This stop ends the gantry's rearward travel on a small router and carries its home switch. Call the plane where the gantry's leg must halt zero. The rail ends 1.5 mm behind it and a solid block begins 16 mm behind it, all on top of a slotted member with a 6.2 mm slot for M3 nuts, whose mouth is bevelled from 9 mm down to that width over the first 1.4 mm. The leg's face starts 13 mm up; the rail carriage below it stands out 0.8 mm behind that face and must not be hit. On each side, 14 to 21 mm from the centreline, the leg has a skirt reaching down to 4.5 mm, and this presses the switch. The switch is 12.8 x 6.5 x 5.8 mm with two 2 mm holes 6.5 mm apart; its case ends 5 mm ahead of them, and its plunger stands 5.9 mm ahead of them and trips after 0.4 mm. The trip point must be adjustable, to square the gantry. A stall gives 135 N. Make 40 a year, alike for left and right.

A screw in a slot could slip under 135 N, so the force goes straight back into the solid block. Two cheeks, each 8 mm wide and 18 mm tall, run 15.8 mm from the halt plane and leave 0.2 mm for fitting. Their noses start 14 mm up, above the rail carriage. They offer about 2 x 8 x 4 mm, so the pressure is near 2 MPa.

The switch lies on the outer flank of a cheek, in line with the leg's skirt. Its holes sit 5.2 mm behind the halt plane, so the plunger is pressed by 0.7 mm and trips before contact. They are slots that let the switch's holes sit 4.6 to 5.8 mm behind that plane, but only 5.0 to 5.5 mm is of use. Further forward, the case stands up to 0.4 mm ahead of the noses and takes the leg's blow; further back, the switch does not trip before contact. So set each switch with its case behind the noses, and check that it clicks before the leg meets them. Both cheeks have the slots, which lets one shape serve left and right.

Between the cheeks, one M3 screw holds the piece down, and a 5.8 mm tongue centres it in the slot. The tongue alone does not keep it straight: it is 5.8 mm long, has 0.4 mm of play and reaches only 0.2 mm past the bevelled mouth, so it would allow a turn of 4 degrees. The rail's end and the solid block, which leave the piece 0.4 mm to spare between them, cut that to about 1 degree. Push both cheeks against the solid block while the screw is tightened; that squares the piece, and moves the halt back by the 0.2 mm. The piece is printed solid in PETG, on its back, with supports under the details.

CAD program (CadQuery, mm):

```python
"""Y end stop."""

import cadquery as cq

PLAY = 0.1  # doubled, the gap to the rail's end and to the solid block behind
LEAD_IN = 0.5
EDGE = 1
M2_HOLE = 2.2
M3_HOLE = 3.4
SLOT_GRIP = 6.7  # plastic under the head of an M3 x 12 that goes into a slot nut
Y_RAIL_LENGTH = 400
Y_RAIL_FROM = -224.5
Y_RAIL_TO = Y_RAIL_FROM + Y_RAIL_LENGTH
BLOCK_WALL = 10
MIDDLE_Y = 200
KEY_W = 5.8
STOP_H = 18
STOP_NOSE, STOP_NOSE_Z = 1.5, 14  # the Y stops reach over the rail block's seal, and meet the upright
Y_STOP_W, Y_SWITCH_Z = 30, 12  # puts the switch beside the rail block
POST_L = 8.5
POST_W = 8
TAIL_H = 2.7
TAIL_SCREW = 11.5
SWITCH_SET = 1  # slots let the switch's trip point be set
TONGUE_H = 1.6
SWITCH_PITCH = 6.5
PLUNGER_TOP = 5.9
PLUNGER_PRESS = 0.7
SWITCH_BACK = PLUNGER_TOP - PLUNGER_PRESS
Y_STOP_AT = (Y_RAIL_FROM + STOP_NOSE, Y_RAIL_TO - STOP_NOSE)
Y_STOP_L = MIDDLE_Y - BLOCK_WALL - Y_STOP_AT[1] - 2 * PLAY


def slab(xs, width, zs):
    """A box between two values on X and Z, centred on Y."""
    return cq.Workplane(origin=(xs[0], 0, zs[0])).box(
        xs[1] - xs[0], width, zs[1] - zs[0], centered=(False, True, False)
    )


def switch_slots(width, height):
    return (
        cq.Workplane("XZ", origin=(SWITCH_BACK, 0, height))
        .rarray(1, SWITCH_PITCH, 1, 2)
        .slot2D(SWITCH_SET + M2_HOLE, M2_HOLE)
        .extrude(width / 2, both=True)
    )


def make_y_end_stop():
    """Two cheeks that reach back to the middle block; the upright meets their noses at x = 0, and a home switch fits on either."""
    heel = STOP_NOSE + 2 * PLAY
    gap = Y_STOP_W - 2 * POST_W
    return (
        slab((0, Y_STOP_L), Y_STOP_W, (0, STOP_H))
        .faces(">Z")
        .edges("|X")
        .chamfer(LEAD_IN)
        .cut(slab((0, heel), Y_STOP_W, (0, STOP_NOSE_Z)))
        .cut(slab((0, Y_STOP_L), gap, (TAIL_H, STOP_H)))
        .union(slab((POST_L - EDGE, Y_STOP_L), gap, (0, SLOT_GRIP)))
        .union(slab((heel, POST_L - EDGE), KEY_W, (-TONGUE_H, 0)))
        .cut(cq.Workplane(origin=(TAIL_SCREW, 0, 0)).circle(M3_HOLE / 2).extrude(SLOT_GRIP))
        .cut(switch_slots(Y_STOP_W, Y_SWITCH_Z))
    )


result = make_y_end_stop()
```
